A 2.2 t machine column is driven along its bed at 80 m/min by one pinion on a hardened rack, with up to 6,500 N at the teeth. The rack is module 3, 20 degrees, 29 mm wide. The pinion hangs on a gearbox shaft 32 mm in diameter and 51 mm long, with a 10 x 8 x 40 mm parallel key; the gearbox allows 300 N m. Measured down from the shaft's shoulder, the rack's teeth lie from 15.4 to 44.4 mm. An M12 screw and a 44 mm washer hold the pinion from below. Gearbox and pinion are lowered together through a 91 mm hole. Wood dust reaches the teeth. Forty are needed a year.

The 91 mm hole limits the size. With 27 teeth the tip circle is 87 mm, which leaves 2 mm all round. The pitch radius of 40.5 mm then asks 6,500 x 0.0405 = 263 N m, within the gearbox's 300.

The teeth are 36 mm long, from 16 to 52 mm below the shoulder, and cover 28.4 mm of the rack. Bending at their root is about 6,500 / (28.4 x 3 x 0.35) = 218 MPa, so I take 16MnCr5, hobbed and case hardened, which also resists the dust. The teeth are thinned by 0.1 mm for backlash.

A 50 mm hub fills the space up to the shoulder. The whole pinion is 52 mm long, 1 mm more than the shaft, so the washer clamps the pinion and not the shaft's end. The keyway is broached right through, the bore is ground after hardening, and a 1 mm chamfer leads the shaft in.

The part in FreeCAD (millimetres):

```python
"""X pinion. Its lower end, on the washer, is z = 0, and z points up; the shaft's shoulder lies on z = 52."""

import math
import FreeCAD as App
import Part
from FreeCAD import Vector


def polar(radius, angle):
    return Vector(radius * math.cos(math.radians(angle)), radius * math.sin(math.radians(angle)), 0)


LEAD_IN = 1  # chamfer at the bore's upper mouth
PRESSURE_ANGLE = 20
X_MODULE = 3
GEARBOX_SHAFT = 32
PINION_HUB, PINION_L, PINION_FACE, BACKLASH = 50, 52, 36, 0.1
X_PINION_TEETH = 27
PINION_KEY = (10, 8, 40)
PINION_KEYWAY = 3.3


def gear_section(module, teeth, backlash):
    """An involute spur gear with a tooth on +x."""
    pitch = module * teeth / 2
    base, tip, root = pitch * math.cos(math.radians(PRESSURE_ANGLE)), pitch + module, pitch - 1.25 * module

    def half_tooth(r):
        roll, at_pitch = math.acos(min(base / r, 1)), math.radians(PRESSURE_ANGLE)
        return math.degrees((math.pi * module / 2 - backlash) / (2 * pitch) + math.tan(at_pitch) - at_pitch - math.tan(roll) + roll)

    foot = max(base, root)
    flank = (foot, (foot + tip) / 2, tip)
    step = 360 / teeth
    edges = []
    for k in range(teeth):
        middle = k * step
        rising = [polar(r, middle - half_tooth(r)) for r in flank]
        falling = [polar(r, middle + half_tooth(r)) for r in reversed(flank)]
        root_start = polar(root, middle + half_tooth(foot))
        root_end = polar(root, middle + step - half_tooth(foot))
        if root < base:
            edges.append(Part.LineSegment(polar(root, middle - half_tooth(foot)), rising[0]).toShape())
        edges.append(Part.Arc(*rising).toShape())
        edges.append(Part.Arc(rising[-1], polar(tip, middle), falling[0]).toShape())
        edges.append(Part.Arc(*falling).toShape())
        if root < base:
            edges.append(Part.LineSegment(falling[-1], root_start).toShape())
        edges.append(Part.Arc(root_start, polar(root, middle + step / 2), root_end).toShape())
    return Part.Face(Part.Wire(edges))


def keyed_bore(d, width, depth):
    """A bore on the z axis with a keyway toward +x."""
    bore = Part.makeCylinder(d / 2, 400, Vector(0, 0, -200))
    keyway = Part.makeBox(d / 2 + depth, width, 400, Vector(0, -width / 2, -200))
    return bore.fuse(keyway)


pinion = gear_section(X_MODULE, X_PINION_TEETH, BACKLASH).extrude(Vector(0, 0, PINION_FACE))
pinion = pinion.fuse(Part.makeCylinder(PINION_HUB / 2, PINION_L)).removeSplitter()
pinion = pinion.cut(keyed_bore(GEARBOX_SHAFT, PINION_KEY[0], PINION_KEYWAY))
pinion = pinion.cut(Part.makeCone(GEARBOX_SHAFT / 2, GEARBOX_SHAFT / 2 + LEAD_IN, LEAD_IN, Vector(0, 0, PINION_L - LEAD_IN)))

result = pinion.removeSplitter()
Part.show(result)
```
